This rail joins the front and rear corner posts at the foot of a gas cabinet's frame. There is one on each side, so 80 a year, and I want the same piece left and right.

The posts are 35 square and stand 1050 apart. All places count from the front post's rear face. On the right side, two beams that carry the dust filter rest on the rail at 265 and 971, with their undersides 35 above the frame's underside. With a full dust drawer each beam presses down with 560 N. A floor pan with a 28 high rim lies against the inner face.

On the outer face, 17.5 up, the side sheet takes M5 screws at 173, 525 and 877. Brackets that tie the cabinet to the floor take M10 bolts at 35, 92, 958 and 1015. Nobody can reach behind the outer wall once the frame is closed. The room is an indoor basement.

Bending under the filter decides the section. Taken as simply supported, the front post carries 560 × (785 + 79) / 1050 = 460 N, so the moment under the front beam is 460 × 0.265 = 122 N m. Square tube 35 × 35 × 3 has a section modulus of about 3570 mm³, which gives 34 MPa. S235 yields at 235, and the tube is flush with the 35 mm posts. It is sawn to 1050, welded in and powder-coated with the frame.

All seven holes lie at mid-height of the outer wall, where vertical bending stresses it least.

The three sheet screws get M5 threads cut in the wall, 3 / 0.8 = 3.75 turns. An M10 thread would have only 3 / 1.5 = 2 turns there, so the four floor bolts get 13 mm holes for blind rivet nuts, which are set from outside.

The holes are symmetrical about the middle, so the same rail, turned round, serves the other side.

CAD program (CadQuery, mm):

```python
"""Side base rail, lying as on the left side. The origin is the middle of the tube, 525 behind the front post's rear face and 17.5 up; y runs to the rear."""

import cadquery as cq


def both(size):
    return (-size, size)


DEPTH = 1120
TUBE, TUBE_WALL, TUBE_R = 35, 3, 4
HALF = TUBE / 2
REAR_Y = DEPTH - TUBE
CROSS_L = REAR_Y - TUBE
BASE_SCREW_PITCH = 352
LOWER_SCREWS = [(k * BASE_SCREW_PITCH, 0) for k in (-1, 0, 1)]
ANCHORS = [(k, 0) for k in (*both(490), *both(433))]
RIVET_NUT_D = 13

wall = TUBE_WALL + 1  # the cuts run 1 mm past the wall; the side sheet's M5 screws have only its 3 mm of thread, which strips at over 7 kN

bore = (
    cq.Workplane("XY")
    .box(TUBE - 2 * TUBE_WALL, CROSS_L, TUBE - 2 * TUBE_WALL)
    .edges("|Y")
    .fillet(TUBE_R - TUBE_WALL)
)
piece = cq.Workplane("XY").box(TUBE, CROSS_L, TUBE).edges("|Y").fillet(TUBE_R).cut(bore)

# Threads are drawn at their major diameter.
outer_face = cq.Workplane("YZ", origin=(-HALF, 0, 0))
screws = outer_face.pushPoints(LOWER_SCREWS).circle(5 / 2).extrude(wall)
anchors = outer_face.pushPoints(ANCHORS).circle(RIVET_NUT_D / 2).extrude(wall)

result = piece.cut(screws).cut(anchors)
```
